A lithium pouch battery slides into a bay in a small quadcopter until a hook snaps up behind its tail, and something at the far end must cushion its nose and hold it against the hook with about 2 N, so that it doesn't rattle. The bay's end wall is flat, 26 mm wide and 10 mm high; the battery's nose, 25 x 9 mm with rounded edges, stops 2.4 mm from it, or 1.4 mm with the longest packs. The battery is changed after every flight. Yearly need: 100,000.

A gentle push over a varying gap asks for a soft spring, and a pouch must not meet a hard point. A piece of soft PU foam does both. It is die cut from self-adhesive sheet and stuck to the end wall.

At 3 mm thick it is squeezed by 0.6 mm in the 2.4 mm gap, a fifth of its thickness. Foam of this kind then pushes with about 30 kPa, so the 2 N needs some 70 mm²: 12 x 6 mm gives 71 mm² after its corners. The longest pack squeezes it to 1.4 mm, which still leaves it short of solid.

The 6 mm height keeps it on the flat of the battery's nose, inside the rounded edges. Corners of 1 mm radius don't lift as easily as sharp ones when packs go in and out.

The part in CadQuery (millimetres):

```python
"""Cell pad."""

import cadquery as cq

PAD = (12, 6, 3)
PAD_R = 1

result = (
    cq.Workplane("XY")
    .box(*PAD, centered=(True, True, False))
    .edges("|Z")
    .fillet(PAD_R)
)
```
